The last gear of a small wheel drive turns the steel axle. It must never slip on it.

- Torque at stall: 0.078 N m, both ways; about twice that when the car brakes by throwing its motor into reverse at full speed. Speed: 200 rpm.
- Mating pinion: acetal, 12 teeth, module 0.5, 20°, shifted +0.35, at 9.0 mm centres, toothed from level 3.0 to 6.6 mm. Reduction 2:1.
- Axle: a knurled seat 4.6 mm across from level 3.6 to 6.4 mm, ending at a shoulder with a 0.2 mm fillet.
- Another gear turns just below, with its top at level 3.0 mm.
- The housing's wall comes within 6.53 mm of the axle's centre.
- Greased, indoors; 200,000 a year.

A 2:1 reduction from 12 teeth asks for 24. Their tips reach a radius of 6.28 mm, which leaves 0.25 mm to the housing's wall. Two more teeth at this module would hit it.

The material is nylon, PA6. It runs on an acetal pinion without like rubbing on like, and it stretches over a knurl. The bore is 4.45 mm, a 0.15 mm press on the seat. Chamfers of 0.3 mm at both ends clear the shoulder's fillet, so either face can go first.

A tooth sees 78 / 6 = 13 N at stall, and about 26 N in hard braking. The gear fills the whole 2.8 mm seat and stays 0.6 mm off the gear below. The bottoms of the tooth gaps are full rounds that run into the flanks, so the root has no sharp corner. Between bore and root there is 3.0 mm of solid nylon to hold the press.

The press is this heavy because nylon takes up water from the air and grows by about 0.6%, which opens the bore by 0.03 mm. A press of 0.04 mm would keep only 0.01 mm, and the knurl would hardly bite, against 156 / 2.3 = 68 N at the seat in hard braking. The axle's designer is asked to make the knurl a straight one of 0.5 mm pitch, 4.6 mm across its ridges. Some 28 ridges then still stand 0.06 mm deep in the moist nylon over a length of 2.2 mm. That is 3.7 mm² in all, loaded with 18 MPa, where moist nylon yields at about 40 MPa.

It is injection moulded, as a plain disc with no undercut.

The part in CadQuery (millimetres):

```python
"""Output gear."""

from math import acos, cos, degrees, pi, radians, sin, tan
import cadquery as cq

BACKLASH = 0.0  # the pinions give the backlash
MODULE, PRESSURE_ANGLE = 0.5, 20
WHEEL_TEETH = 24
SHIFT = 0.35  # pinions are shifted out and wheels in
WHEEL_ADDENDUM = 0.9  # in modules
WHEEL_ROOT_RISE = 0.32  # the gaps between the teeth have round bottoms; a wheel's is a full round that runs smoothly into its flanks
OUTPUT_WHEEL = (3.6, 6.4)
GEAR_SEAT_D = 4.6
SHAFT_FILLET = 0.2
KNURL_GRIP = 0.15  # of this gear on the axle's straight knurl; moist nylon grows and gives up 0.03 of it


def polar(radius, angle):
    return radius * cos(radians(angle)), radius * sin(radians(angle))


def involute_teeth(workplane, teeth, shift, addendum, backlash):
    """A spur gear's outline, with a tooth on +x."""
    alpha = radians(PRESSURE_ANGLE)
    pitch_r = MODULE * teeth / 2
    base_r, root_r, tip_r = pitch_r * cos(alpha), pitch_r + MODULE * (shift - 1.25), pitch_r + MODULE * (shift + addendum)
    foot_r = root_r + WHEEL_ROOT_RISE
    half_at_base = (MODULE * (pi / 2 + 2 * shift * tan(alpha)) - backlash) / (2 * pitch_r) + tan(alpha) - alpha
    flank = []
    for step in range(5):
        r = base_r + (tip_r - base_r) * (step / 4) ** 1.5
        roll = acos(base_r / r)
        flank.append((r, degrees(half_at_base - tan(roll) + roll)))
    foot, tip = flank[0][1], flank[-1][1]
    outline = workplane.moveTo(*polar(foot_r, -foot))
    for tooth in range(teeth):
        middle, following = 360 * tooth / teeth, 360 * (tooth + 1) / teeth
        rising = [polar(r, middle - half) for r, half in flank]
        falling = [polar(r, middle + half) for r, half in reversed(flank)]
        outline = (
            outline.lineTo(*rising[0])
            .spline(rising[1:], includeCurrent=True)
            .threePointArc(polar(tip_r, middle), polar(tip_r, middle + tip))
            .spline(falling[1:], includeCurrent=True)
            .lineTo(*polar(foot_r, middle + foot))
            .threePointArc(polar(root_r, (middle + following) / 2), polar(foot_r, following - foot))
        )
    return outline.close()


def gear_bore(start, end, d, lead):
    r = d / 2
    return (
        cq.Workplane("XZ")
        .polyline([(0, start), (r + lead, start), (r, start + lead), (r, end - lead), (r + lead, end), (0, end)])
        .close()
        .revolve(360, (0, 0), (0, 1))
    )


def make_output_gear():
    start, end = OUTPUT_WHEEL
    plane = cq.Workplane("XY", origin=(0, 0, start))
    wheel = involute_teeth(plane, WHEEL_TEETH, -SHIFT, WHEEL_ADDENDUM, BACKLASH).extrude(end - start)
    return wheel.cut(gear_bore(start, end, d=GEAR_SEAT_D - KNURL_GRIP, lead=SHAFT_FILLET + 0.1))


result = make_output_gear()
```
